In an electric gripper a ball nut moves up and down, and this piece passes its force to two links.

- Nut: an M14 × 1 thread 9 mm long, with a Ø16 body 8.5 mm long below it.
- Links: 7.94 mm thick with 5.5 mm eye radius and an 8 mm long bush in the eye, on 4 mm pins 16 mm either side of the screw's axis.
- Heights run from the lower bearing block. The pin axes stand at 13.9 mm with the jaws shut and 49.2 mm when open. The upper block begins at 57 mm, and under it hang two screw heads 2.5 mm high, 7.3 mm across and 8.3 mm in depth from the screw's axis.
- With the jaws shut, at least 1 mm must stay free under the nut, as the linkage gives under force.
- The screw pushes with 534 N; each link answers with 490 N, 57° from the axis.
- Room: 56 mm across the links' direction and 22 mm deep.

The gripper works indoors, and 200 are needed a year.

The piece is a small block with a thread in the middle and a fork at each end. I mill it from 7075-T6, because the thread leaves only 2 mm of metal on either side and 1.5 mm toward each fork.

It measures 42 × 18 × 10 mm. The slots are 8.4 mm wide, so a link with its bush has about 0.4 mm of play, and the cheeks are 4.8 mm thick. The pin holes are reamed through both cheeks in one pass at 3.97 mm, a press fit for 4 mm pins.

Height under the nut is what counts. On a flat underside, the nut would end 13.5 mm below the pins and leave 0.4 mm. Sinking its seat by 1 mm leaves 1.4 mm, and the 9 mm thread then ends flush with the top. With the jaws open the top stands at 54.2 mm, only 0.3 mm under the screw heads, so the block can't grow upward.

At the middle the two 2 × 9 mm strips carry about 270 × 11.5 = 3,100 N·mm, or 57 MPa, and 11 MPa of compression. That is far below what 7075 bears.

CAD program (OpenSCAD, mm):

```openscad
// Yoke.
// Screwed onto the ball nut with thread locker, forked for the push links. Drawn upside down: +z points to the lower bearing block, and z = 0 is the height of the pin axes

$fn = 96;
eps = 0.01;

PRESS = 0.03;
YOKE_PIN_X = 16;
PUSH_T = 7.94;
FORK_PLAY = 0.46;
YOKE_T = 10;
YOKE_W = 18;
NUT_SEAT = 1;  // the nut's seat is sunk, so that the pads press on each other before the nut can reach the lower bearing
NUT_THREAD = 14;
NUT_D = 16;

module rectangle_rounded(x, y, r) {
    offset(r = r)
        square([x - 2 * r, y - 2 * r], center = true);
}

// Threads are plain.
module yoke_holes() {
    cylinder(d = NUT_THREAD, h = YOKE_T + 2 * eps, center = true);
    for (x = [-YOKE_PIN_X, YOKE_PIN_X])
        translate([x, 0, 0])
            rotate([-90, 0, 0])
                cylinder(d = 4 - PRESS, h = YOKE_W + 2 * eps, center = true);
}

module yoke() {
    difference() {
        linear_extrude(height = YOKE_T, center = true)
            difference() {
                rectangle_rounded(2 * YOKE_PIN_X + 10, YOKE_W, 1);
                for (side = [-1, 1])
                    translate([side * (YOKE_PIN_X + 2.5), 0])
                        rectangle_rounded(20, PUSH_T + FORK_PLAY, 2.5);
            }
        translate([-(NUT_D + 2) / 2, -YOKE_W / 2 - eps, YOKE_T / 2 - NUT_SEAT])
            cube([NUT_D + 2, YOKE_W + 2 * eps, NUT_SEAT + eps]);
        yoke_holes();
    }
}

yoke();
```
